Four of these hold a roof console up in a car, so 240,000 are needed a year. The console is pushed up from the cabin, and the clips must catch by themselves.

Measure heights from the headliner's face, plus into the cabin, and distances outward from the screw's axis.
- Console: a screw seat 6 mm across at height +12, facing the roof, for a 2.9 mm screw with a 5.5 mm head. A rib 1.3 mm thick stands up from the seat's level between −4.7 and −8 mm.
- Roof opening: its edge is at +8 mm and, with the headliner, fills heights 0 to −4.
- Free room above the roof edge: to height −20.
- Each clip must hold a 10 N pull into the cabin, yet let go undamaged when the console is levered out.
- The clip must not turn on its screw.
- Dew forms here.

To catch a 4 mm edge and let go again, the clip has to be a spring. It is cut and folded from hard spring steel strip, 10 mm wide and 0.46 mm thick. Zinc flake keeps off rust without making the steel brittle.

The foot has a 3.2 mm screw hole and a 1.5 mm fork that straddles the console's rib, so it can't turn. From there a leg runs up through the opening, 0.5 mm inside its edge. A shoulder then leans out at 55° to the leg, and an 8 mm ramp above it leads the clip in.

The nose overlaps the edge by 2.6 mm. With about 22 mm free, stiffness is 205,000 × 10 × 0.46³ / (4 × 22³) = 4.7 N/mm, so it takes 12 N to push the nose aside. The shoulder ends 1.5 mm past the edge. By then the bent leg has tilted it back about 7°, so without friction it holds only 1.5 × 4.7 × tan 48° = 7.8 N. A friction coefficient of 0.15 acts like another 8.5° and makes that 1.5 × 4.7 × tan 56.5° = 10.7 N. The 10 N is thus met only with friction's help, so the zinc flake must be a grade without lubricant. At the screw head the steel sees about 12 × 18.7 / 0.35 = 640 MPa, which hard spring steel bears.

CAD program (OpenSCAD, mm):

```openscad
/*
Roof clip. Drawn relaxed: in the car its nose springs out over the edge of the roof opening.

x runs outward from the screw's axis, and z into the cabin. z = 0 is the roof side of the foot, at height +11.54.
*/

$fn = 96;
eps = 0.01;

// a rib behind each clip's boss keys its forked foot
RIB_T = 1.3;
KEY_FROM = 4.7;
KEY_TO = 8;

CLIP_T = 0.46;
CLIP_W = 10;
CLIP_TAB = [[-90, 2, 12], [55, 2, 1.5], [-90, 2, 8]];  // angle, inner radius, length of the line after it

module clip_flat() {
    chamfer = 1.5;
    linear_extrude(CLIP_T)
        difference() {
            polygon([
                [-KEY_TO, -CLIP_W / 2 + chamfer],
                [-KEY_TO + chamfer, -CLIP_W / 2],
                [CLIP_W / 2, -CLIP_W / 2],
                [CLIP_W / 2, CLIP_W / 2],
                [-KEY_TO + chamfer, CLIP_W / 2],
                [-KEY_TO, CLIP_W / 2 - chamfer]
            ]);
            // fork for the console's rib
            translate([-KEY_TO, 0])
                square([2 * (KEY_TO - KEY_FROM + 0.3), RIB_T + 0.2], center = true);
            circle(r = 1.6);
        }
}

// One side of the bent strip: the points of each bend's arc, then the end of the last line
function tab_side(bends, offset, i = 0, x = 0, y = 0, heading = 0) =
    i == len(bends)
        ? [[x - offset * sin(heading), y + offset * cos(heading)]]
        : let (
            angle = bends[i][0],
            length = bends[i][2],
            r = sign(angle) * (bends[i][1] + CLIP_T / 2),
            cx = x - r * sin(heading),
            cy = y + r * cos(heading),
            steps = ceil(abs(angle) * $fn / 360),
            end = heading + angle
        )
        concat(
            [for (k = [0:steps])
                let (a = heading + angle * k / steps)
                [cx + (r - offset) * sin(a), cy - (r - offset) * cos(a)]],
            tab_side(
                bends, offset, i + 1,
                cx + r * sin(end) + length * cos(end),
                cy - r * cos(end) + length * sin(end),
                end
            )
        );

module clip_tab() {
    out = tab_side(CLIP_TAB, CLIP_T / 2);
    back = tab_side(CLIP_TAB, -CLIP_T / 2);
    translate([CLIP_W / 2, 0, CLIP_T / 2])
        rotate([90, 0, 0])
            linear_extrude(CLIP_W, center = true)
                polygon(concat(
                    [[-eps, -CLIP_T / 2], [-eps, CLIP_T / 2]],  // runs into the flat
                    out,
                    [for (i = [len(back) - 1:-1:0]) back[i]]
                ));
}

union() {
    clip_flat();
    clip_tab();
}
```
